Behind a robot cleaner's moving bumper, a sensor board measures distance with 850 nm infrared light, and this part lets the light through, closes the wall and carries the board. The wall is 2 mm thick and curved, with an outer radius of 171.4 mm at 49 mm above the floor, leaning inward 2° as it rises; the front opening there is 58.2 × 28.2 mm with 5.1 mm corners, and the same part also serves a second opening 58° round the wall. That one is cut sideways, at right angles to the front one; seen that way it is 50.6 × 28.2 mm with 3.5 mm corners, and its middle lies 88.8 mm ahead of the robot's axis. The board, 34 × 18 × 1.2 mm, has two holes for 2.2 mm screws, 28 mm apart and level with the opening's centre, and its front face stands 163.4 mm from the robot's axis. A rubber hood on the board is squeezed about 0.5 mm against this part's inner face, so that no light crosses from the sensor's laser to its receiver. Furniture is struck daily, and 100,000 are needed a year.

The pane must pass infrared and survive knocks, which points to PC, tinted dark to hide the board. The tint must be a dye that passes 850 nm, as carbon black would blind the sensor.

It follows the wall's curve and lean. Its face lies 0.8 mm below the wall's outer face, so flat furniture meets the wall first. The pane is 57.8 × 27.8 mm, which leaves 0.2 mm all round in the front opening.

Behind it a flange of 63 × 33 mm, 1.2 mm thick, lies on the wall's inner face. It overlaps the front opening by 2.4 mm a side for the adhesive, and a blow presses it against nothing but glue, so the recess matters. In the second opening the overlap shrinks to 1.1 mm at the end nearer the robot's nose, and to 0.5 mm at the upper corner there; the long edges keep their 2.4 mm and carry the pane, but the adhesive must run unbroken round that end.

Two bosses of 4.6 mm hold the board at the right distance. Their 1.75 mm pilots are 4.8 mm deep and stop about 1.8 mm short of the visible face.

The mould parts along a curved face through the flange.

CAD program (OpenSCAD, mm):

```openscad
// Window.

$fn = 96;

WALL = 2;
DRAFT = 0.6;
SIDES = [1, -1];  // left, right
SMALL_PILOT = 1.75;
TOP = 77;
RIM_CHAMFER = 3;
BUMPER_R = 170.5;
BUMPER_FOOT_R = 172.4;
BUMPER_FOOT = 20;
WINDOW_W = 58;
WINDOW_H = 28;
WINDOW_Z = 49;
SENSOR_Y = -162.2;
SENSOR_SCREW_X = 14;
SENSOR_T = 1.2;
BOSS_D = 4.6;
BOSS_START = -SENSOR_Y + SENSOR_T;
BOSS_END = 168.2;
eps = 0.01;

// sketches in (x, z), extruded toward -y
module rearward() {
    rotate([90, 0, 0]) children();
}

// Outer radius of the bumper's wall at a height.
function bumper_r(z) =
    BUMPER_FOOT_R + (BUMPER_R - BUMPER_FOOT_R) * (z - BUMPER_FOOT) / (TOP - RIM_CHAMFER - BUMPER_FOOT);

// A layer that follows the bumper's wall; depths count from its outer face.
module bumper_skin(inner, outer, z0, z1) {
    rotate([0, 0, 180])
        rotate_extrude(angle = 180, $fn = 720)
            polygon([
                [bumper_r(z0) + inner, z0],
                [bumper_r(z0) + outer, z0],
                [bumper_r(z1) + outer, z1],
                [bumper_r(z1) + inner, z1]
            ]);
}

module window_outline(grow) {
    translate([0, WINDOW_Z])
        offset(r = 5 + grow)
            square([WINDOW_W - 10, WINDOW_H - 10], center = true);
}

module window_layer(grow, inner, outer) {
    intersection() {
        rearward()
            translate([0, 0, 160])
                linear_extrude(height = 20)
                    window_outline(grow);
        bumper_skin(inner, outer, 20, 70);
    }
}

module at_bosses() {
    rearward()
        for (s = SIDES)
            translate([s * SENSOR_SCREW_X, WINDOW_Z, BOSS_START])
                children();
}

difference() {
    union() {
        window_layer(-0.1, -WALL - 0.5, -0.8);
        window_layer(2.5, -WALL - 1.2, -WALL);  // flange
        at_bosses()
            cylinder(
                h = BOSS_END - BOSS_START,
                r1 = BOSS_D / 2,
                r2 = BOSS_D / 2 + (BOSS_END - BOSS_START) * tan(DRAFT)
            );
    }
    at_bosses()
        translate([0, 0, -eps])
            cylinder(h = BOSS_END - BOSS_START + eps, d = SMALL_PILOT);
}
```
